The upright lamp panel in a plywood vehicle's nose is glued between two side walls. Each of its inside corners needs a connector that holds the joint while the glue sets and backs it up afterwards.

- The corner is 90°, between an 18 mm panel and a 21 mm wall.
- The panel's inner face is only 57 mm high between its mitred edges.
- The nearest lamp nut is 111 mm from the wall. The lamps are fitted before the panel goes in; they sit at its mid-height, and their necks stand 16 mm out from its inner face.
- It is fastened to the wall from inside the hull with hand tools.
- Once the glue has set it carries no regular load, only knocks to the nose.
- Damp, with some mud.
- 600 a year.

Aluminium angle of 30 x 30 x 3 mm is a stock profile that doesn't rust, and it needs only a saw and a drilling jig. At 36 mm long it leaves about 10 mm above and below on the 57 mm face, so it can't foul the mitres.

There is room for one 5.5 mm hole in each leg, at mid-length and 18 mm from the heel. With 4 mm high screw heads on the 3 mm legs, each screw's axis passes 11 mm from the other head, which lets a driver in. The wall's screw points at the nearest lamp, though: when a 16 mm screw is started, its head is 20 mm from the wall and 91 mm from the lamp nut, so it takes a stubby driver or a bit ratchet shorter than that. Both legs are the same, so it can't be fitted the wrong way round.

The part in FreeCAD (millimetres):

```python
"""Short angle."""

import FreeCAD as App
import Part
from FreeCAD import Vector

ANGLE_LEG = 30
ANGLE_T = 3
SHORT_ANGLE_L = 36
ANGLE_GAUGE = 18
ANGLE_HOLE = 5.5

points = [(0, 0), (ANGLE_LEG, 0), (ANGLE_LEG, ANGLE_T), (ANGLE_T, ANGLE_T), (ANGLE_T, ANGLE_LEG), (0, ANGLE_LEG), (0, 0)]
profile = Part.Face(Part.makePolygon([Vector(x, y, -SHORT_ANGLE_L / 2) for x, y in points]))
bar = profile.extrude(Vector(0, 0, SHORT_ANGLE_L))

angle_screws = [
    Part.makeCylinder(ANGLE_HOLE / 2, ANGLE_T + 2, Vector(ANGLE_GAUGE, -1, 0), Vector(0, 1, 0)),
    Part.makeCylinder(ANGLE_HOLE / 2, ANGLE_T + 2, Vector(-1, ANGLE_GAUGE, 0), Vector(1, 0, 0)),
]

result = bar.cut(angle_screws)
Part.show(result)
```
